- Job: hold a rotor out from the tail of a folding drone, and swing 120° forward along its flank for carrying.
- Datum: hinge pin axis; u outward, v aft, z = 0 at the beam's underside.
- The motor's axis is at u = 113, v = 7.5. Its face sits at z = 8.5; M2 holes, 12 x 16 mm pattern; bell 24 mm, its lower edge at z = 14.3.
- The hinge lies between a seat at z = 3.3 and a hollow bracket, whose lower edge is at z = 16.8 and whose boss for the pin is at z = 18. The bracket covers up to about 15 mm of the arm. Struts in it stop the swing: open, on the arm's aft flank near u = 7; folded, on its front flank near u = 12.
- The 3 mm pin is fixed in the arm; its collar, 6 mm across and 0.9 mm thick, lies on the arm at z = 17. Round the pin go a spring (8.2 mm across, 7 mm long) and a keyed hexagonal cam (10.5 x 8.3 mm less 0.9 mm off one tip) that slides 0.8 mm.
- Inside: a controller board 42 x 12 x 1 mm, a lamp board 16 x 7.1 mm facing outward, and a 2.8 mm lead from the hull.
- 2.9 N of thrust, 0.054 N m of rotor torque, dry outdoor air.
- A lid made separately closes the top. 50,000 a year.

The bracket decides the root. Only a low tongue fits under its edge, so the tongue runs from z = 3.7 to 16.3 and the taller beam begins outside the bracket. The tongue also leads across from the pin to the motor's line, 7.5 mm aft.

Full thrust bends the tongue with about 0.3 N m. A single side wall of about 4 x 12.6 mm would hold it at 3 MPa, so moulded ABS will do.

A 13 mm knuckle surrounds the pin. Its hexagonal pocket opens downward, keys the cam and leaves it room to slide; the spring sits above.

Outboard, the beam is a trough with walls falling from 3.3 to 1.2 mm. Slotted blocks hold the controller on edge. The 25 mm pod has three screw towers for the motor and a window 12.4 x 5.6 mm for the lamp.

The model, in build123d:

```python
"""Rear left arm."""

import functools
import math
from build123d import *

WALL = 1.2
RIB = 1.0  # at its tip
DRAFT = 1.0
RIB_DRAFT = 0.6
LEAD_IN = 0.3
CLEAR = 2.0
WELL = 3.7
BOSS = 4.0
GRIP = 1.3  # plastic under a screw's head
BOARD = 1.0  # thickness of every circuit board
ARM_LENGTH = 113
FOLD = 120
FRONT_OFFSET = -3.5
REAR_OFFSET = 7.5
ARM_ROOT, ARM_TIP = 6.5, 4.9  # half widths
TAPER_FROM = 27
RIM_ROOT = 21.2
RIM_TIP = 15
COVER_END, REAR_DROP = 99.8, 1.2  # the rear arms are this much lower at the root
FRONT_ROOT = [(26.5, 3), (12.9, -4.5), (14.6, -10)]
REAR_ROOT = [(16.7, 14), (20.1, 7.5), (23.5, 1)]
FRONT_TONGUE = [(1, 5.8), (-2, 0), (-2, -5.5), (12, -9.55)]
REAR_TONGUE = [(13, 13.55), (-3.5, 4.8), (2.5, -5.5), (12, 1.45)]
TONGUE_LOW, TONGUE_HIGH, KNUCKLE = 3.7, 16.3, 13
ROOT_WALL, ROOT_END = 3.3, 38  # walls of the tongue, which taper in the beam to WALL at u = ROOT_END
FRONT_CHANNEL = [(0, -12), (5, -12), (9, -6.9), (12, -6.55), (21.5, -6.55), (21.5, -2.7), (18.6, -0.2), (13, -0.6), (4, 1)]  # for the leads
REAR_CHANNEL = [(-1, 13), (-1, 3), (6, 2.2), (12, 4.9), (28.5, 4.9), (25.5, 10.1), (13, 10.1), (7.6, 9.4), (6.4, 13)]
FRONT_NECK = (13.6, -4.5)
REAR_NECK = (14, REAR_OFFSET)
RELIEF = 3.3
ARM_SCREWS, ARM_SEAT = [(34, 1), (88, 0)], 2.9
POD_D, POD_H = 25, 14
LEG = [(0.5, -6, 10.5, 5.6), (-18, 1, 10.1, 5.1), (-47.6, 3.6, 9.3, 4.1)]  # z, inner and outer face from the motor's axis, half width
LAMP_HALF, LAMP_LOW, LAMP_HIGH = 6.2, 2, 7.6
LAMP_BOARD_U = 6.4
ESC_U, ESC_SIZE = 61, (42, 12)  # speed controller
PIN_D = 3
PIN_PRESS = 0.03
HUB_D, HUB_TOP = 10, 17  # on the knuckle, under the collar
CAM_AF, CAM_LONG, CAM_FLAT, CAM_BASE = 8.3, 10.5, 6.4, 1.8  # a stretched hexagon, which enters its pocket only the right way round
CAM_LIFT = 1.1
CAM_LOBE = 70
CAM_RAMP = 22
SHELF = 3.3
SPRING_FITTED = 7
CAM_RISE = CAM_LIFT * (CAM_LOBE - FOLD / 2) / CAM_RAMP  # open or folded, the cams stand this far up their ramps and press the arm on its stop
CAM_STROKE = CAM_LIFT - CAM_RISE + 0.2
SPRING_SEAT = SHELF + CAM_RISE + CAM_LIFT + CAM_BASE
MOTOR_SEAT = 8.5  # above the arm's underside
MOTOR_HOLES = [(0, 8), (-6, 0), (0, -8), (6, 0)]  # M2 in the 12 x 16 pattern of 1806 motors
MOTOR_SCREWS = MOTOR_HOLES[:3]  # the fourth hole lies over the lamp
MOTOR_GRIP = 1.5


def oblong(x0, x1, y0, y1, radius=0.0):
    return [(x0, y0, radius), (x1, y0, radius), (x1, y1, radius), (x0, y1, radius)]


def centred(x, y, length, width, radius=0.0):
    return oblong(x - length / 2, x + length / 2, y - width / 2, y + width / 2, radius)


def slope(height, degrees):
    return abs(height) * math.tan(math.radians(degrees))


def outline(corners, inset=0.0, z=0.0):
    """The closed wire through corners at height z, moved inward by inset."""
    points = [Vector(c[0], c[1], z) for c in corners]
    hand = math.copysign(1, sum(a.cross(b).Z for a, b in zip(points, points[1:] + points[:1])))
    bends = []
    for k, point in enumerate(points):
        come, go = (point - points[k - 1]).normalized(), (points[(k + 1) % len(points)] - point).normalized()
        point = point + Vector(-come.Y - go.Y, come.X + go.X) * (hand * inset / (1 + come.dot(go)))
        if len(corners[k]) > 2 and corners[k][2]:
            radius = max(corners[k][2] - inset * math.copysign(1, hand * come.cross(go).Z), 0.25)
            half = math.radians(come.get_angle(go)) / 2
            reach = radius * math.tan(half)
            bends.append((point - come * reach, point + (go - come).normalized() * (radius / math.cos(half) - radius), point + go * reach))
        else:
            bends.append((point,))
    edges = []
    for bend, following in zip(bends, bends[1:] + bends[:1]):
        if len(bend) > 1:
            edges.append(Edge.make_three_point_arc(*bend))
        edges.append(Edge.make_line(bend[-1], following[0]))
    return Wire(edges)


def blend(levels, inset=0.0, ruled=True):
    """A loft through (z, corners) levels."""
    return Solid.make_loft([outline(corners, inset, z) for z, corners in levels], ruled)


def prism(corners, z0, z1, draft=DRAFT, inset=0.0):
    """The outline holds at z0 and narrows by draft toward z1."""
    if not draft:
        return Solid.extrude(Face(outline(corners, inset, z0)), (0, 0, z1 - z0))
    return Solid.make_loft([outline(corners, inset, z0), outline(corners, inset + slope(z1 - z0, draft), z1)], True)


def post(at, z0, z1, d, draft=0.0):
    """A round of diameter d at z0, narrowing by draft toward z1."""
    base = Plane((at[0], at[1], z0), x_dir=(0.6, 0.8, 0), z_dir=(0, 0, z1 - z0))
    return Solid.make_cone(d / 2, d / 2 - slope(z1 - z0, draft), abs(z1 - z0), base) if draft else Solid.make_cylinder(d / 2, abs(z1 - z0), base)


def turned(at, profile):
    """A solid of revolution about the upright through at; profile is (radius, z)."""
    return Solid.revolve(Face(Wire.make_polygon([(at[0] + 0.6 * r, at[1] + 0.8 * r, z) for r, z in profile])), 360, Axis((at[0], at[1], 0), (0, 0, 1)))


def bore(at, mouth, floor, d):
    """A hole with a lead-in at its mouth."""
    lead = math.copysign(LEAD_IN, floor - mouth)
    return turned(at, [(0, mouth), (d / 2 + LEAD_IN, mouth), (d / 2, mouth + lead), (d / 2, floor), (0, floor)])


def boss(at, tip, root, d=BOSS, draft=RIB_DRAFT):
    """A drafted boss of diameter d at its tip."""
    return post(at, tip, root, d, -draft)


def rib(a, b, tip, root, thick=RIB, draft=RIB_DRAFT):
    """A drafted rib from a to b, of that size at its tip."""
    a, b = Vector(a[0], a[1]), Vector(b[0], b[1])
    side = Vector(a.Y - b.Y, b.X - a.X).normalized() * (thick / 2)
    return prism([(p.X, p.Y) for p in (a - side, b - side, b + side, a + side)], tip, root, -draft)


def block(x0, x1, y0, y1, z0, z1):
    return Solid.make_box(abs(x1 - x0), abs(y1 - y0), abs(z1 - z0), Plane((min(x0, x1), min(y0, y1), min(z0, z1))))


def tower(at, seat, root, well=WELL, grip=GRIP, wall=1.05):
    """A hollow screw tower from root to seat: its outside, and the well for the screw's head."""
    way = math.copysign(1, seat - root)
    return boss(at, seat, root, well + 2 * wall), boss(at, seat - way * grip, root - way * 2, well)


def cam_plan():
    return [(s * x, s * y, 0.5) for s in (1, -1) for x, y in ((CAM_LONG / 2, 0), (CAM_FLAT / 2, CAM_AF / 2), (-CAM_FLAT / 2, CAM_AF / 2))]


def cam_pocket(mouth, floor, play):
    """The pocket that keys a detent cam, with its lead-in."""
    levels = ((-LEAD_IN, mouth), (0, mouth + math.copysign(LEAD_IN, floor - mouth)), (slope(floor - mouth, 0.8), floor))
    return Solid.make_loft([outline(cam_plan(), inset - play / 2, z) for inset, z in levels], True)


def axis_v(front):
    return FRONT_OFFSET if front else REAR_OFFSET


def arm_plan(front, shift=0.0, end=ARM_LENGTH - 9):
    """An arm seen from above; shift moves its root outward."""
    v = axis_v(front)
    tip = ARM_ROOT + (ARM_TIP - ARM_ROOT) * (end - TAPER_FROM) / (COVER_END - TAPER_FROM)
    root = [(u + shift, w) for u, w in (FRONT_ROOT if front else REAR_ROOT)]
    return [*root, (TAPER_FROM + 4, v - ARM_ROOT), (end, v - tip), (end, v + tip), (TAPER_FROM + 4, v + ARM_ROOT)]


def arm_slope(front, root, tip):
    """The plane through a height at the arm's root and one at its tip."""
    root -= 0 if front else REAR_DROP
    return Plane((TAPER_FROM, 0, root), x_dir=(COVER_END - TAPER_FROM, 0, tip - root), z_dir=(root - tip, 0, COVER_END - TAPER_FROM))


def root_relief(front):
    """The room round the tongue; the beam's end leans away from it."""
    root = FRONT_ROOT if front else REAR_ROOT
    return prism([(root[0][0], 50), *root, (root[-1][0], -50), (-40, -50), (-40, 50)], TONGUE_LOW, 50, -RIB_DRAFT, -0.4)


def pod_relief(v):
    return post((ARM_LENGTH, v), POD_H, 30, POD_D + 0.3)


def pod_room(v):
    return post((ARM_LENGTH, v), POD_H + 1, WALL, POD_D - 2 * WALL, DRAFT)


def arm_room(front):
    v, more = axis_v(front), ROOT_WALL - WALL
    (u0, v0), (u1, v1), (u2, v2), _, *tips, _ = arm_plan(front, 0.9 + more, ARM_LENGTH - 6)
    inward = lambda u, w: (u + (u1 - u) * more / abs(w - v1), w - math.copysign(more, w - v))
    half = ARM_ROOT + (ARM_TIP - ARM_ROOT) * (ROOT_END - TAPER_FROM - 4) / (COVER_END - TAPER_FROM - 4)
    return prism([inward(u0, v0), (u1, v1), inward(u2, v2), (ROOT_END, v - half), *tips, (ROOT_END, v + half)], RIM_ROOT + 3, WALL, DRAFT, WALL - 0.05)


def tongue_plan(front, shifts):
    """The tongue reaches into the arm's root by these shifts."""
    v, half = axis_v(front), ARM_ROOT - 0.45
    root = [(u + shift, max(min(w, v + half), v - half)) for (u, w), shift in zip(FRONT_ROOT if front else REAR_ROOT, shifts)]
    return [*root[::-1], *([(14, v + half)] if front else []), *(FRONT_TONGUE if front else REAR_TONGUE)]


def tongue(front, top=TONGUE_HIGH):
    return prism(tongue_plan(front, (2.5, 2.5, 2.5)), TONGUE_LOW, top)


def tongue_room(front):
    """A channel for the leads from the knuckle into the beam, open underneath and cored up to the tongue's roof."""
    plan = FRONT_CHANNEL if front else REAR_CHANNEL
    core = prism(tongue_plan(front, (20, 20, 20)), -2, TONGUE_HIGH - ROOT_WALL, DRAFT, ROOT_WALL - 0.3) & prism(plan, -2, TONGUE_HIGH, DRAFT, 0.02)
    u, v = FRONT_NECK if front else REAR_NECK
    neck = rib((u, v - 6), (u, v + 6), -3, TONGUE_HIGH, 1.6, DRAFT).cut(prism(centred(u, v, 9, RELIEF - 0.1), 9.2, -4, -RIB_DRAFT))
    return prism(plan, -2, 8.8, DRAFT).fuse(core).cut(neck, boss((0, 0), -3, TONGUE_HIGH, KNUCKLE - 0.9, DRAFT))


def leg_body(v, inset=0.0):
    rows = [(WALL + 0.5, *LEG[0][1:]), *LEG[1:-1], (LEG[-1][0] - 0.5, *LEG[-1][1:])] if inset else LEG
    return blend([(z, oblong(ARM_LENGTH + u0, ARM_LENGTH + u1, v - half, v + half, 1.6)) for z, u0, u1, half in rows], inset)


def motor_towers(front):
    """In a front arm the inner tower runs on down into the leg."""
    v = axis_v(front)
    room = post((ARM_LENGTH, v), 0.5, POD_H, POD_D - 0.8).fuse(*[leg_body(v, 0.4)] * front)
    towers = [tower((ARM_LENGTH + x, v + y), MOTOR_SEAT, -9 if front and x else 0.5, 4.3, MOTOR_GRIP, WALL) for x, y in MOTOR_SCREWS]
    return [(outside & room, well) for outside, well in towers]


def lamp_window(v, more=0.0):
    return block(ARM_LENGTH + 9.3, ARM_LENGTH + 45, v - LAMP_HALF - more, v + LAMP_HALF + more, LAMP_LOW - more, LAMP_HIGH + more)


def make_arm(front):
    v = axis_v(front)
    motor = (ARM_LENGTH, v)
    pod = post(motor, POD_H, 0, POD_D, DRAFT)
    seats = motor_towers(front) + [tower((u, v + w), ARM_SEAT, 0.5) for u, w in ARM_SCREWS]
    with BuildPart() as arm:
        add(prism(arm_plan(front), RIM_ROOT + 3, 0, DRAFT, -0.05))
        split(bisect_by=arm_slope(front, RIM_ROOT, RIM_TIP), keep=Keep.BOTTOM)
        add([pod_relief(v), root_relief(front)], mode=Mode.SUBTRACT)
        add([pod, tongue(front), post((0, 0), TONGUE_LOW, TONGUE_HIGH, KNUCKLE, DRAFT), boss((0, 0), HUB_TOP, TONGUE_HIGH - 0.5, HUB_D, DRAFT)]
            + ([leg_body(v)] if front else []))
        # beam and pod are hollow from above, the tongue from below
        add([arm_room(front), pod_room(v), tongue_room(front)] + ([leg_body(v, WALL)] if front else []), mode=Mode.SUBTRACT)
        # the knuckle's pocket for spring and cam
        add([Rot(0, 0, -FOLD / 2 if front else FOLD / 2) * cam_pocket(TONGUE_LOW, SPRING_SEAT + CAM_STROKE + 0.2, 0.35),
             post((0, 0), SPRING_SEAT + CAM_STROKE, SPRING_SEAT + SPRING_FITTED, CAM_AF + 0.22, 0.8)], mode=Mode.SUBTRACT)
        add(boss((0, 0), SPRING_SEAT + CAM_STROKE, TONGUE_HIGH - 0.5, 5.5, DRAFT))
        # seats for motor, cover, speed controller and lamp board
        esc = [ESC_U + s * ESC_SIZE[0] / 2 for s in (1, -1)]
        webs = [rib((ARM_LENGTH, v + s * 8), (ARM_LENGTH, v + s * 13), MOTOR_SEAT, 0.5, 6) & post(motor, 0, POD_H, POD_D - 1.2) for s in (1, -1)]
        webs += [rib((u, v + w), (u, v + ARM_ROOT - 1), ARM_SEAT, 0.5, 5.4) for u, w in ARM_SCREWS if w]
        add([t[0] for t in seats] + webs + [prism(centred(u, v, 4, 3.6), 0.5, 3.8, 0) for u in esc]
            + [rib((ARM_LENGTH + LAMP_BOARD_U - 0.85, v + s * 7.3), (ARM_LENGTH + LAMP_BOARD_U - 0.85, v + s * 10.2), 6, 0.5, 1.3) for s in (1, -1)])
        add([t[1] for t in seats] + [post((ARM_LENGTH + x, v + y), 0, 12, 2.3) for x, y in MOTOR_SCREWS]
            + [post((u, v + w), 0, 6, CLEAR) for u, w in ARM_SCREWS]
            + [block(esc[0] + 0.1, esc[1] - 0.1, v - BOARD / 2 - 0.05, v + BOARD / 2 + 0.05, WALL + 0.1, 5),
               bore((0, 0), HUB_TOP, SPRING_SEAT, PIN_D - PIN_PRESS), lamp_window(v)], mode=Mode.SUBTRACT)
    return arm.part


@functools.cache
def make_rear_left_arm():
    return make_arm(False)


result = make_rear_left_arm()
```
